We need the plate that ties a welding robot's pedestal to a concrete floor. A square steel tube, 250 mm outside with an 8 mm wall, stands on its centre and is welded to it all round. The column is closed at the top but for a 50 mm hole and two small ones, and the whole weldment is stress relieved in a furnace.

Four M20 floor anchors hold it, and a fitter must get a socket on each nut beside the tube. It may cover no more than 520 x 520 mm of floor. The robot weighs 275 kg with its pedestal. The worst case is a crash into a hard stop, which puts 10 kN m of tipping moment on the floor joint. People walk past it in a dusty, wet shop. 300 a year.

Tipping decides this plate. I put the anchors on a 390 mm square in a 460 mm plate. The plate then tips about its edge, 425 mm from the far pair, so each of those anchors pulls 10,000 / 0.425 / 2 = 11.8 kN.

On the pressed side about 25 kN bears on the edge, 105 mm from the tube's face. Over a section 460 wide and 20 thick that is 86 MPa, and about twice that if the plate tips over a corner. At 10 mm even the lower figure would be about 340 MPa, past the yield of S235.

At 70 mm from the tube the nuts take a socket. Holes of 22 clear the M20 anchors.

The outline is flat, so it is laser cut from 20 mm plate, which welds readily to the tube. Corners are clipped by 22 mm and the rims broken by 0.4 mm, because shins and hands meet them. A 120 mm hole in the middle lets the hollow column breathe in the furnace. Paint follows after welding.

The part in FreeCAD (millimetres):

```python
"""Pedestal floor plate."""

import FreeCAD as App
import Part
from FreeCAD import Vector

EDGE_BREAK = 0.4  # on cut edges that a hand meets
PLATE_T = 20
PLATE_CLIP = 22
PLATE_VENT = 120
FLOOR_PLATE, ANCHOR_SQUARE, ANCHOR_D = 460, 390, 22


def clipped(size, clip):
    h, k = size / 2, size / 2 - clip
    return [(h, -k), (h, k), (k, h), (-k, h), (-h, k), (-h, -k), (-k, -h), (k, -h)]


def hole(x, y, diameter):
    return Part.makeCylinder(diameter / 2, PLATE_T + 2, Vector(x, y, -1))


corners = [Vector(x, y, 0) for x, y in clipped(FLOOR_PLATE, PLATE_CLIP)]
plate = Part.Face(Part.makePolygon(corners + corners[:1])).extrude(Vector(0, 0, PLATE_T))

a = ANCHOR_SQUARE / 2
plate = plate.cut([hole(x, y, ANCHOR_D) for x in (-a, a) for y in (-a, a)])

rims = [e for e in plate.Edges if abs(e.CenterOfMass.z - PLATE_T / 2) > PLATE_T / 4]
plate = plate.makeChamfer(EDGE_BREAK, rims)
plate = plate.cut(hole(0, 0, PLATE_VENT))

result = plate
Part.show(result)
```
